Between a wafer robot's wrist and its thin blade sits a piece that holds the blade, brings it vacuum, and lets a fitter set it level in pitch and roll. The blade droops about 0.35 mm under a wafer, which must be taken out too.

Distances are from the wrist axis. The wrist's flat tongue is 84 mm wide, reaches to 125 mm, and has M3 threads 27 mm either side of centre at 88 and 111 mm. The wrist's front wall ends at 75 mm; a 7 mm hole in it, 5.2 mm above the tongue, lets an M3 fitting through to the 3 mm vacuum tube inside. The blade, 36 mm wide and 3 mm thick, lies underneath in a recess of the tongue, with countersunk M3 holes 11.5 mm off centre at 87 and 157 mm and its air port at 90 mm. A 300 mm wafer's edge comes to 176 mm. Blade and wafer weigh about 2 N. Yearly quantity: 300.

Levelling calls for a plate that stands on adjustable feet, so four M3 set screws carry it 0.7 mm above the tongue, and four M3 screws beside them pull it down. The feet are 54 mm apart across and 37 mm along. An eighth of a turn back on the rear pair lifts the wafer's centre by 0.0625 × 208 / 37 = 0.35 mm, the droop under a wafer.

It is milled from 6061. The plate is 5 mm thick and 66 mm wide at the feet, then narrows to the blade's 36 mm and ends at 165 mm, 11 mm short of the wafer. The blade is screwed up against its flat underside.

The vacuum enters by a 2.5 mm bore, 4.5 mm up. That would break through a 5 mm plate, so a boss 8.5 mm high covers it. A 2 mm hole leads down to the blade, with an O-ring seat 7.2 mm wide round it.

The part in FreeCAD (millimetres):

```python
"""Blade clamp. The blade is screwed up against it. Four screws pull it down on its four set screws."""

import FreeCAD as App
import Part
from FreeCAD import Vector
import math

CLEAR = {3: 3.4, 4: 4.5, 5: 5.5, 8: 9}
FRONT = 75
PORT_THREAD = 5
PORT_L = 17
BLADE_W = 36
PORT_D = 2
PORT_Y = 90
BLADE_BOLTS = (11.5, (87, 157))
SEAT_PLAY = 0.5
CLAMP_JACKS = (27, (81, 118))
CLAMP_W, CLAMP_END, CLAMP_NOSE, CLAMP_T, CLAMP_BOSS, CLAMP_BOLTS = 66, 122, 165, 5, (16, 24, 8.5), (27, (88, 111))
PORT_Z = 4.5
O_RING_SEAT = (7.2, 1.2)


def drill(places, d, depth):
    """Plain holes up from the underside."""
    return [Part.makeCylinder(d / 2, depth, Vector(x, y, 0)) for x, y in places]


def rounded(points, radii):
    """A polygon with a radius at each corner; 0 leaves it sharp."""
    points = [Vector(x, y, 0) for x, y in points]
    corners = []
    for k, (point, radius) in enumerate(zip(points, radii)):
        if not radius:
            corners.append([point])
            continue
        a = (points[k - 1] - point).normalize()
        b = (points[(k + 1) % len(points)] - point).normalize()
        half = a.getAngle(b) / 2
        setback = radius / math.tan(half)
        middle = point + (a + b).normalize() * (radius / math.sin(half) - radius)
        corners.append([point + a * setback, middle, point + b * setback])
    edges = []
    for k, corner in enumerate(corners):
        edges.append(Part.LineSegment(corners[k - 1][-1], corner[0]).toShape())
        if len(corner) == 3:
            edges.append(Part.Arc(*corner).toShape())
    return Part.Face(Part.Wire(edges))


def mirrored(points):
    """The whole outline from its right half, listed from back to front."""
    return points + [(-x, y) for x, y in reversed(points)]


CLAMP_HOLES, JACK_HOLES, BLADE_HOLES = (mirrored([(x, y) for y in ys]) for x, ys in (CLAMP_BOLTS, CLAMP_JACKS, BLADE_BOLTS))
CLAMP_ROOT = FRONT + SEAT_PLAY

outline = mirrored([(CLAMP_W / 2, CLAMP_ROOT), (CLAMP_W / 2, CLAMP_END), (BLADE_W / 2, CLAMP_END + 10), (BLADE_W / 2, CLAMP_NOSE)])
clamp = rounded(outline, [3, 5.5, 8.5, 5.5, 5.5, 8.5, 5.5, 3]).extrude(Vector(0, 0, CLAMP_T))
boss = rounded(mirrored([(CLAMP_BOSS[0] / 2, CLAMP_ROOT), (CLAMP_BOSS[0] / 2, CLAMP_ROOT + CLAMP_BOSS[1])]), [0, 4, 4, 0])
clamp = clamp.fuse(boss.extrude(Vector(0, 0, CLAMP_BOSS[2]))).removeSplitter()

holes = drill(CLAMP_HOLES, CLEAR[3], CLAMP_T)
holes += drill(JACK_HOLES + BLADE_HOLES, 3, CLAMP_T)
holes += drill([(0, PORT_Y)], PORT_D, PORT_Z)
holes += drill([(0, PORT_Y)], *O_RING_SEAT)

mouth, back = Vector(0, CLAMP_ROOT, PORT_Z), Vector(0, 1, 0)
holes += [
    Part.makeCylinder(3 / 2, PORT_THREAD, mouth, back),
    Part.makeCylinder(2.5 / 2, PORT_L, mouth, back),
    Part.makeCone(2.5 / 2, 0, 0.75, mouth + back * PORT_L, back),
]
for hole in holes:
    clamp = clamp.cut(hole)

result = clamp.removeSplitter()
Part.show(result)
```
